Inside a toy crane's boom, a drum winds the hook's 0.8 mm cord, up to about 420 mm of it with the boom pushed in, with 0.5 N on the end. Measured along its axis from the boom's middle plane, the side walls run from 10.5 to 12 mm each way and have 9.3 mm holes; around the axis there is a clear radius of 14 mm. A springy post, 2.2 mm thick, stands parallel to the axis 12.35 mm from it and comes from the right to within 0.3 mm of the left wall; it has to hold the drum in both directions, yet let a child turn it. From the right comes a hand knob's D-shaped stem, 6 mm across with its flat 2.4 mm from the axis, ending 4 mm from the middle with a screw hole in its end. Yearly need: 100,000.

The boom's walls serve as bearings, so the drum is 9 mm across at both ends and runs in their holes with 0.3 mm of play. One ABS moulding does everything, with two slides forming the barrel between its flanges.

The barrel is 9 mm too. A turn takes up π × 9.8 = 31 mm, so 420 mm of cord is about fourteen turns, which lie side by side in the 12 mm between the left flange and the cord's eye.

The left flange is 24 mm across and has 12 notches for the post. The load's torque is only 0.5 × 4.9 = 2.5 N mm, so notches 1 mm deep with 35° ramps are meant to hold it and still let the post ride out under a child's hand.

A D-shaped socket takes the knob's stem. A web 1.5 mm thick closes it, and a screw passed in from the left draws the stem tight. The cord is tied to a small eye beside the right flange.

The model, in OpenSCAD:

```openscad
// Winch drum.

$fn = 96;

WALL = 1.5;
DEEP = 0.6;  // the draft of ribs, bosses and bores
S_CLEAR = 2.6;
FOOT_W = 12;
BARREL = 9;
FLANGE_R = 12;
FLANGE_T = 2.4;
CLICKS = 12;

KNOB_Z = FOOT_W + 1;
STEM_END = 4;
DRUM_END = FOOT_W - WALL - 0.25;
DRUM_TIP = FOOT_W + 0.4;

eps = 0.01;

// A round stem with a flat, widening from z0 to z1 by the draft.
module stem(d, z0, z1, draft) {
    flat = d / 2 - 0.6;
    height = z1 - z0;
    widening = height * tan(draft);
    intersection() {
        translate([0, 0, z0])
            cylinder(h = height, r1 = d / 2, r2 = d / 2 + widening);
        rotate([90, 0, 0])
            linear_extrude(2 * d, center = true)
                polygon([[-d, z0], [flat, z0], [flat + widening, z1], [-d, z1]]);
    }
}

r = BARREL / 2;
end = DRUM_END;

module drum() {
    difference() {
        rotate_extrude()
            polygon([
                [3.05, 0.2 - FOOT_W], [r, 0.2 - FOOT_W], [r, -end], [FLANGE_R, -end],
                [FLANGE_R, FLANGE_T - end], [10.5, FLANGE_T - end], [r, FLANGE_T + 0.3 - end],
                [r, end - 1.8], [9.5, end - 1.5], [9.5, end], [r, end],
                [r, DRUM_TIP], [S_CLEAR / 2, DRUM_TIP], [S_CLEAR / 2, STEM_END - WALL], [2.9, STEM_END - WALL],
            ]);
        stem(6.1, STEM_END, KNOB_Z, DEEP);
    }
}

flank = 1.5 / tan(35);  // notches whose ramps let the click finger out

module notch() {
    translate([0, 0, -end - eps])
        linear_extrude(FLANGE_T + 2 * eps)
            polygon([[-1, 0], [0.5, -flank], [0.5, flank]]);
}

module notches() {
    for (i = [0 : CLICKS - 1])
        rotate([0, 0, i * 360 / CLICKS])
            translate([FLANGE_R, 0, 0])
                notch();
}

// the cord is tied to this eye
module eye() {
    root_low = [r - 0.5, end - 5.5];
    tip_low = [8.5, end - 5];
    tip_high = [8.5, end - 1];
    root_high = [r - 0.5, end - 1];
    rotate([90, 0, 90])
        linear_extrude(2 * 1.2, center = true)
            difference() {
                // only the low corner of the tip is round
                hull() {
                    offset(r = 1.5)
                        offset(delta = -1.5)
                            polygon([root_low, tip_low, tip_high, root_high]);
                    polygon([root_low, tip_high, root_high]);
                }
                translate([6.2, end - 3])
                    circle(d = 1.5);
            }
}

union() {
    difference() {
        drum();
        notches();
    }
    eye();
}
```
